We need the winding for an induction motor inside a milling spindle: 4 kW at 25,000 rpm, from a 400 V three-phase inverter at 8.4 A. Distances are from the ends of the stator core, which is 70 mm long.
- The core has 24 slots, already lined with insulation. Inside the lining each runs from radius 26.4 to 34.1 and widens from 4.2 to 6.2 mm. The linings stand 2 mm out at both ends.
- The rotor is 49.4 mm across in the core and 49 or less beyond it.
- The surrounding bore is 84 at the front, with a wall 24 mm from the core, and 81 at the rear, with a wall at 23.
- A 2 mm thick thermistor sits on the rear end.
- No copper may touch the core; the surrounding metal is earthed.
- 300 a year.

Two poles keep the supply at 417 Hz plus slip; four would double it. With 24 slots that gives four slots per pole and phase.

The coils are wound in place, then laced and set in resin. Each slot takes 22 turns of two 0.75 mm enamelled wires. At 8.4 A that is 8.4 / 0.88 = 9.5 A/mm², and the copper fills about half of the lined slot.

Two-pole coils reach far round the core, so the end turns are bulky: 18 mm long, from 52 to 76 mm across. They start 2 mm off the core, where the linings end, so the copper never touches its edge. The 52 bore clears the rotor's ends by 1.5 mm. The outside stays 2.5 mm from the rear bore, and 3 mm remains behind the rear end for the thermistor. The corners at the far ends are rounded to 3 mm.

The model, in build123d:

```python
"""Stator winding. Three phases in star, two poles, wound in place in the liners, laced and set in resin."""

from math import radians, tan
from build123d import *

CORE_H = 70
SLOTS = 24
SLOT_IN = 26
SLOT_OUT = 34.5
TOOTH = 2
SLOT_LINER = 0.4
END_TURNS_GAP = 2
SLOT_L = CORE_H + 2 * END_TURNS_GAP
END_TURNS_H, END_TURNS_D, END_TURNS_BORE = 20, 76, 52


def slot_corners(liner=0):
    slope, low, high = tan(radians(180 / SLOTS)), SLOT_IN + liner, SLOT_OUT - liner
    return [(r, side * (r * slope - TOOTH / 2 - liner)) for r, side in ((low, -1), (high, -1), (high, 1), (low, 1))]


def stator_slots(liner=0):
    with BuildSketch() as sketch:
        with PolarLocations(0, SLOTS):
            Polygon(*slot_corners(liner), align=None)
        if liner:
            fillet(sketch.vertices(), liner)
    return sketch.sketch


with BuildPart() as part:
    extrude(Pos(0, 0, -END_TURNS_GAP) * stator_slots(SLOT_LINER), amount=SLOT_L, dir=(0, 0, 1))
    with BuildSketch(Plane.XZ) as turns:
        with Locations(*[(END_TURNS_BORE / 2, z) for z in (-END_TURNS_H, CORE_H + END_TURNS_GAP)]):
            Rectangle((END_TURNS_D - END_TURNS_BORE) / 2, END_TURNS_H - END_TURNS_GAP, align=Align.MIN)
        corners = turns.vertices().group_by(Axis.Y)
        fillet(corners[0] + corners[-1], 3)
    revolve(axis=Axis.Z)

result = part.part
```
